- End plate on the laminated rotor core of a four-pole alternator. It joins the damper bars of all poles electrically and holds the sheets together.
- Sizes are from the shaft's axis; the plate lies on the core's end face.
- Core: 306 mm across, in a 310 mm stator bore. Poles are 100 mm wide from 72 mm out; their shoes are 170 mm wide and begin at 118 mm.
- Twelve aluminium bars, 8 mm, at 141 mm radius: three to a pole, 18° apart.
- Through each shoe passes a steel bar 50 x 10 mm, its middle at 128.5 mm, in a slot of 50.2 x 10.2 mm in the core. It holds the coil's ends, which throw it outward with 5.3 kN at each end at overspeed.
- A shaft collar of 112 mm reaches the core's face at one end.
- Insulating paper covers the poles' sides, the undersides of their shoes and the yoke beside them, and stands out 6 mm past the plate. Coil formers 89 mm wide stand against the plate, 194 mm from the core's middle plane; the core is 380 mm long.
- Turns at 1,500 rev/min, 1,800 at overspeed, in warm air.
- Yearly need: 600.

The plate is a conductor first, so I choose aluminium 1350, which conducts well and welds to the aluminium bars. It is laser cut from 4 mm sheet, which fills the space between core and formers.

Its outline follows the core: a closed ring with four poles and their shoes. The ring links the bars of all four poles into one cage. Its 118 mm bore clears the shaft's collar by 3 mm, so the same plate fits both ends.

The poles are 94 mm wide, 3 mm less on each side than the core's. Along their sides a cut edge therefore cannot press on the insulating paper, yet the plate still backs the full 89 mm of the formers. Under the shoes, though, the plate is flush with the core, and the coils are thrown against the paper there: a sharp outer edge could cut the paper. That edge is therefore rounded to 1 mm and freed of burrs. At both ends the plate is fitted with its rounded edges away from the core.

Bar holes are 8.2 mm, and the slots for the steel bars 50.2 x 10.7 mm.

Of the plate's own weight overspeed makes little: the part of a shoe beyond the pole weighs 8 g and pulls 0.008 x 0.143 x 188.5² = 41 N.

The steel bars ask more than the plate can bear. In slots no larger than the core's, a bar thrown outward would bear first on the plate. The strip outside the slot would then bend under 5,300 x 50.2 / 12 = 22,200 N mm; its section would be 4 x 17.3² / 6 = 200 mm³, which makes 111 MPa, and soft 1350 yields at about 30. The outer side of each slot therefore lies 0.5 mm further out than the core's, 134.1 mm from the axis, so that the bars rest on the steel core. That leaves 2.8 mm to the middle bar's hole.

The part in OpenSCAD (millimetres):

```openscad
// Damper plate. Shorts the damper bars, and presses the sheets together.

$fn = 360;

STATOR_BORE = 310;
AIR_GAP = 2;
POLES = 4;
POLE_W = 100;
SHOE_W = 170;
YOKE_R = 72;
SHOE_R = 118;
YOKE_FLAT = 95;
WRAP_T = 0.5;
FORMER_T = 6;
COIL_TOP = SHOE_R - WRAP_T;
TIE_BAR_W = 50;
TIE_BAR_T = 10;
TIE_BAR_PLAY = 0.2;
TIE_BAR_ROOM = 0.5; // outside the bar, so that it rests on the core
DAMPER_D = 8;
DAMPER_R = 141;
DAMPER_PITCH = 18;  // degrees
DAMPERS = 3;        // bars to a pole
DAMPER_PLATE_T = 4;
SHOE_EDGE_R = 1;    // under the shoes, on the face away from the core
COLLAR_D = 112;

// A polar pattern of a sketch.
module around(count, start = 0) {
    for (k = [0 : count - 1])
        rotate(start + 360 * k / count) children();
}

module damper_holes() {
    for (k = [0 : DAMPERS - 1])
        around(POLES, DAMPER_PITCH * (k - (DAMPERS - 1) / 2))
            translate([DAMPER_R, 0]) circle(d = DAMPER_D + 0.2);
}

// What rounds the outer edge under a shoe, on both sides of its pole: the coils are thrown against their paper there.
module shoe_edges(length, pole, shoe) {
    run = shoe + 1 - pole;

    for (v = [pole, -shoe - 1])
        translate([SHOE_R + SHOE_EDGE_R, v + run, length - SHOE_EDGE_R])
            rotate([90, 0, 0])
                linear_extrude(height = run)
                    difference() {
                        translate([-2 * SHOE_EDGE_R, 0]) square(2 * SHOE_EDGE_R);
                        circle(r = SHOE_EDGE_R);
                    }
}

// Four poles with their shoes; 'inset' narrows the poles.
module pole_wheel(length, bore, inset = 0) {
    pole = POLE_W / 2 - inset;
    shoe = SHOE_W / 2;
    far = STATOR_BORE / 2;
    flat = YOKE_FLAT * sqrt(2) - YOKE_R;
    flank = [[YOKE_R, flat], [YOKE_R, pole], [SHOE_R, pole], [SHOE_R, shoe], [far, shoe]];

    rotate([90, 0, 90]) difference() {
        linear_extrude(height = length)
            difference() {
                circle(d = STATOR_BORE - 2 * AIR_GAP);
                circle(d = bore);
                around(POLES)
                    polygon(concat(
                        flank,
                        [[far, far]],
                        [for (k = [len(flank) - 1 : -1 : 0]) [flank[k][1], flank[k][0]]]
                    ));
                damper_holes();
                around(POLES)
                    translate([COIL_TOP + FORMER_T + (TIE_BAR_T + TIE_BAR_ROOM) / 2, 0])
                        square([TIE_BAR_T + TIE_BAR_PLAY + TIE_BAR_ROOM, TIE_BAR_W + TIE_BAR_PLAY], center = true);
            }
        around(POLES) shoe_edges(length, pole, shoe);
    }
}

pole_wheel(DAMPER_PLATE_T, COLLAR_D + 6, 3);
```
